The fire monitor changes from fog to a straight jet by sliding a sleeve 25 mm forward along its nozzle. Distances run along the jet from the tilt axis, with the sleeve drawn back.

The nozzle's barrel is 69.85 mm outside, from 46 to 228 mm, with a 2 mm O-ring in a groove of 67.1 mm floor at 172 to 174.7. Water leaves the barrel's mouth over a cone that widens to a 74 mm head at 245 and ends at 298. Two split PTFE rings, 70 x 73 x 8, are to guide the sleeve.

A lug on the actuator's rod, 84 mm beside the axis, screws to the sleeve's rear-facing surface at 205 with two M4 screws, 62 mm out and 10 to either side. It pushes with up to 600 N. Behind 205 the actuator leaves a radius of 65 mm. Gritty water and knocks must be expected. Fifty a year.

Pushing 84 mm off the axis tips the sleeve with 600 N × 84 mm = 50 N m. The guide rings therefore sit far apart, in grooves at 111 and 194 mm, where each carries about 600 N. Even fully forward, the front ring stays on the barrel, and the O-ring always meets plain bore between the two. The 70.4 mm bore keeps metal off metal and squeezes the O-ring by a sixth.

In front, the bore opens to 94 mm and then flares to 122. Drawn back, it lets water spread off the head as fog. Pushed forward, the 94 mm part surrounds the rear of the 74 mm head and straightens the flow. Twelve slots, 14 mm wide and 8 deep, make teeth in the rim that break up the fog.

The sleeve is turned from 6061 and hard anodised against grit. Its 148 mm front ring has a flat back at 205 mm for the lug's two M4 threads, and twelve milled flutes.

The model, in build123d:

```python
"""Nozzle sleeve. Its ribbed ring ends in fog teeth."""

import math
from build123d import *

SUBTRACT = Mode.SUBTRACT
SIDES = (1, -1)
COARSE = {3: 0.5, 4: 0.7, 5: 0.8, 6: 1, 8: 1.25, 10: 1.5, 12: 1.75, 16: 2}


def polar(radius, angle, about=(0, 0)):
    return about[0] + radius * math.cos(math.radians(angle)), about[1] + radius * math.sin(math.radians(angle))


def ring_of(circle, count, first=0):
    return [polar(circle / 2, first + 360 * k / count) for k in range(count)]


SLEEVE_Z = 108
SLEEVE_STEP = 164
RING_Z = 205
TEETH_Z = 244
SLEEVE_END = 266
RING_D = 148
RIBS = 12
SLEEVE_BORE, WEAR_RING, WEAR_RINGS_Z = 70.4, (73, 70, 8), (111, 194)  # the sleeve runs on two PTFE rings, clear of the barrel
ROD_LUG_SCREWS = [(62, s * 10) for s in SIDES]


def contour(points, plane=Plane.XY):
    """A closed outline; a third number rounds that corner."""
    with BuildSketch(plane) as sketch:
        Polygon(*(p[:2] for p in points), align=None)
        for radius in {p[2] for p in points if len(p) > 2}:
            spots = [p[:2] for p in points if p[2:] == (radius,)]
            fillet([v for v in sketch.vertices() if any(math.dist(tuple(v)[:2], p) < 1e-4 for p in spots)], radius)
    return sketch.sketch


def section(*points):
    """The half section of a turned piece, as (diameter, z); a third number chamfers that corner."""
    spots, out = [Vector(p[0] / 2, p[1]) for p in points], []
    for k, p in enumerate(points):
        near = (spots[k - 1], spots[(k + 1) % len(spots)])
        out += [spots[k] + (q - spots[k]).normalized() * p[2] for q in near] if len(p) > 2 else [spots[k]]
    return contour([(v.X, v.Y) for v in out], Plane.XZ)


def discs(spots, d, plane=Plane.XY):
    with BuildSketch(plane) as sketch:
        with Locations(*spots):
            Circle(d / 2)
    return sketch.sketch


def blind(d, depth, at=(0, 0, 0), into=(0, 0, -1), thread=0):
    """The room that a drill of diameter d leaves; with thread, a tapped hole of that size and length, drilled to depth."""
    core = d - COARSE[d] if thread else d
    steps = [(d, 0), (d, thread), (core, thread)] if thread else [(d, 0)]
    with BuildPart() as room:
        revolve(section((0, 0), *steps, (core, depth), (0, depth + 0.3 * core)), Axis.Z)
    return Plane(at, z_dir=into) * room.part


def sleeve_blank():
    d, _, width = WEAR_RING
    grooves = [p for z in reversed(WEAR_RINGS_Z) for p in ((SLEEVE_BORE, z + width + 0.2), (d, z + width + 0.2), (d, z), (SLEEVE_BORE, z))]
    return section((SLEEVE_BORE, SLEEVE_Z, 1), (88, SLEEVE_Z, 2), (88, SLEEVE_STEP - 4), (106, SLEEVE_STEP), (106, RING_Z), (RING_D, RING_Z, 2), (RING_D, TEETH_Z - 2), (RING_D - 4, TEETH_Z),
                   (RING_D - 4, SLEEVE_END, 1), (122, SLEEVE_END), (94, TEETH_Z - 4), (94, 211), (SLEEVE_BORE, 205), *grooves)


FLUTES, FLUTE_D, FOG_SLOT = ring_of(RING_D + 9, RIBS, 180 / RIBS), 21, (14, 8)

with BuildPart() as sleeve:
    revolve(sleeve_blank(), Axis.Z)
    extrude(discs(FLUTES, FLUTE_D, Plane.XY.offset(RING_Z)), SLEEVE_END - RING_Z, mode=SUBTRACT)
    with BuildSketch(Plane.XY.offset(SLEEVE_END)):
        with PolarLocations(RING_D / 2 - 10, RIBS, 180 / RIBS):
            Rectangle(30, FOG_SLOT[0])
    extrude(amount=-FOG_SLOT[1], mode=SUBTRACT)
    add([blind(4, 15, (x, y, RING_Z), (0, 0, 1), thread=12) for x, y in ROD_LUG_SCREWS], mode=SUBTRACT)

result = sleeve.part
```
